An aluminium beam, 160 mm wide, sticks out 1,605 mm past the post of a gantry loader, and this part props its front half from below. Counted from the beam's front side, a T-slot for M8 runs 30 mm in along its underside; the post carries an upright steel pad, 15 mm thick, with M8 threads on the same line, 40 and 120 mm below the beam. The loader's arm passes close in front, so nothing may stand out beyond the beam's side. With the carriage at the tip and its lift pushing at full force, 1.0 kN·m falls to this part at the pad; a short knock from the lift's end stop comes on top, to be tested. Yearly number: 120.

The moment is greatest at the pad and fades outward, so the brace tapers: 170 mm deep at the root, 55 near the end, then a 95 mm nose. At 910 mm long it holds more than half of the overhang.

It is one piece of 4 mm S235, laser-cut and folded. Top and root edges fold in by 50 mm as seats for beam and pad, with holes on the 30 mm line. The sloping lower edge gets a 22 mm lip, since it is pressed and a bare edge could buckle. All folds go inward, so the outer face stays flush with the beam.

Five triangular windows take out about 0.8 kg. At the first one the lower edge carries 1.0 kN·m / 157 mm = 6.4 kN on some 158 mm², or 40 MPa. Four M8 screws hold the top and two the root.

CAD program (CadQuery, mm):

```python
"""Front brace."""

import math
import cadquery as cq

CLEARANCE = {3: 3.4, 4: 4.5, 5: 5.5, 6: 6.6, 8: 9}
BEAM_W = 160
TSLOT_X = 50
BRACE_T, BRACE_L, BRACE_H, BRACE_NOSE, BRACE_NOSE_H, BRACE_FLANGE = 4, 910, 170, 95, 55, 50
BRACE_WINDOWS = ((28, 112), (190, 105), (345, 100), (495, 95), (640, 90))  # start, and length less BRACE_RIM, before the corners are rounded
BRACE_RIM = 24
BRACE_SCREWS, BRACE_ROOT_SCREWS, BRACE_LIP = (80, 310, 540, 770), (-40, -120), 22


def flange(a, b, t, width):
    """A flange folded toward -X along the edge a-b of the sheet's inner face, `width` over the sheet."""
    c = math.sqrt(0.5)
    return (
        cq.Workplane(cq.Plane(origin=a, xDir=(-1, 0, 0), normal=b - a))
        .moveTo(-t, 0)
        .threePointArc((t - 2 * t * c, 2 * t * c), (t, 2 * t))
        .lineTo(width - t, 2 * t)
        .lineTo(width - t, t)
        .lineTo(t, t)
        .threePointArc((t - t * c, t * c), (0, 0))
        .close()
        .extrude((b - a).Length)
    )


BRACE_LINE = TSLOT_X - BEAM_W / 2


def make_front_brace():
    t = BRACE_T
    top = cq.Vector(-t, 2 * t, -2 * t)
    heel = cq.Vector(-t, 2 * t, 2 * t - BRACE_H)
    toe = cq.Vector(-t, BRACE_L - BRACE_NOSE, 2 * t - BRACE_NOSE_H)
    slope = (toe - heel).normalized()

    def lower_edge(y):
        return heel.z + (y - heel.y) * slope.z / slope.y

    brace = (
        cq.Workplane("YZ")
        .polyline([(p.y, p.z) for p in (top, heel, toe)] + [(BRACE_L, top.z - t), (BRACE_L, top.z)])
        .close()
        .extrude(-t)
    )
    for y, length in BRACE_WINDOWS:
        window = (
            cq.Workplane("YZ")
            .polyline([(y, -BRACE_RIM), (y, lower_edge(y) + 2 * t), (y + length + BRACE_RIM, -BRACE_RIM)])
            .close()
            .extrude(-t)
            .edges("|X")
            .fillet(7)
        )
        brace = brace.cut(window)

    brace = (
        brace.union(flange(top, cq.Vector(-t, BRACE_L, top.z), t, BRACE_FLANGE))
        .union(flange(heel, top, t, BRACE_FLANGE))
        .union(flange(toe, heel + slope * (3 * t), t, BRACE_LIP))
    )

    beam = (
        cq.Workplane("XY", origin=(0, 0, -t))
        .pushPoints([(BRACE_LINE, y) for y in BRACE_SCREWS])
        .circle(CLEARANCE[8] / 2)
        .extrude(t)
    )
    post = (
        cq.Workplane("XZ", origin=(0, t, 0))
        .pushPoints([(BRACE_LINE, z) for z in BRACE_ROOT_SCREWS])
        .circle(CLEARANCE[8] / 2)
        .extrude(t)
    )
    return brace.cut(beam).cut(post)


result = make_front_brace()
```
